Each side of a cart's folding handle needs a lower leg that turns on a hinge and guides a sliding upper leg, set 38 mm further back so that the handle clears a folded toe plate. Heights are from the hinge axis: moulded sockets of 25.25 mm bore hold the leg from -62 to 30 mm and from 391 to 437 mm; a 22.2 mm steel liner fills it up to 36 mm, and a 22.3 mm guide plug slides inside it and stands at 136 mm in the lowest latched setting. Crosswise come an 8 mm hinge pin at 0, an 8 mm latch plunger at 18, spring pins of 8 mm at -30 and 4 mm at 27, and a 7 mm plunger at 424; an M5 screw enters from the back at 412 mm. The leg takes 65 N, square to it, at 753 mm.

Sockets outside and a plug inside leave one stock choice: 25 mm tube with a 1.2 mm wall, 22.6 mm inside. Just above the liner the pull gives 65 × 0.717 = 46.6 N m on 510 mm³, or 91 MPa, so S355 has ample margin.

The 38 mm offset is a crank of 30° out and 30° back at a 45 mm radius, bent over a mandrel. It ends at 132 mm, so the guide plug stands in straight tube at every latched height.

The holes are drilled in a jig. Those for the hinge pin and its latch plunger are 8.3 mm wide, so that these bear on the thick liner and not on the thin wall. The two spring pins get holes of their own size, which fix the liner. The upper plunger has 7.3 mm, and the screw 5.2 mm in the rear wall only. Paint covers the tube.

The part in CadQuery (millimetres):

```python
"""Lower tube."""

import math
import cadquery as cq

LOWER_D = 25
TUBE_WALL = 1.2
TUBE_FROM, CRANK_AT, CRANK_ANGLE, CRANK_OFFSET, BEND_R = -62, 54, 30, 38, 45
LOWER_LATCH = 18
UPPER_LATCH = 424
PIN_4 = 4
COLLAR_TO = 17
COLLAR_LIP = 4
KEY_AT = -12
KEY_HOLE = 5.2
STOP_AT = -30
STOP_D = 8
LINER_PIN_AT = 27
UPPER_HOLE = 7.3
LOWER_HOLE = 8.3


def tan(degrees):
    return math.tan(math.radians(degrees))


CRANK_TOP = CRANK_AT + CRANK_OFFSET / tan(CRANK_ANGLE)
TUBE_TO = UPPER_LATCH + COLLAR_TO - COLLAR_LIP
LINER_PIN_HOLES = [(0, STOP_AT, STOP_D), (0, LINER_PIN_AT, PIN_4)]
LOWER_CROSS_HOLES = [*LINER_PIN_HOLES, (0, 0, LOWER_HOLE), (0, LOWER_LATCH, LOWER_HOLE), (CRANK_OFFSET, UPPER_LATCH, UPPER_HOLE)]

# Each bend starts and ends this far from its corner
reach = BEND_R * tan(CRANK_ANGLE / 2)
reach_y = reach * math.sin(math.radians(CRANK_ANGLE))
reach_z = reach * math.cos(math.radians(CRANK_ANGLE))

path = (
    cq.Workplane("YZ")
    .moveTo(0, TUBE_FROM)
    .lineTo(0, CRANK_AT - reach)
    .tangentArcPoint((reach_y, CRANK_AT + reach_z), relative=False)
    .lineTo(CRANK_OFFSET - reach_y, CRANK_TOP - reach_z)
    .tangentArcPoint((CRANK_OFFSET, CRANK_TOP + reach), relative=False)
    .lineTo(CRANK_OFFSET, TUBE_TO)
)

tube = (
    cq.Workplane("XY", origin=(0, 0, TUBE_FROM))
    .circle(LOWER_D / 2)
    .circle(LOWER_D / 2 - TUBE_WALL)
    .sweep(path)
)

for y, z, diameter in LOWER_CROSS_HOLES:
    tube = tube.cut(cq.Workplane("YZ").center(y, z).circle(diameter / 2).extrude(LOWER_D, both=True))

# The key hole goes through the outer wall only
tube = tube.cut(
    cq.Workplane("XZ", origin=(0, CRANK_OFFSET, UPPER_LATCH + KEY_AT))
    .circle(KEY_HOLE / 2)
    .extrude(-LOWER_D)
)

result = tube
```
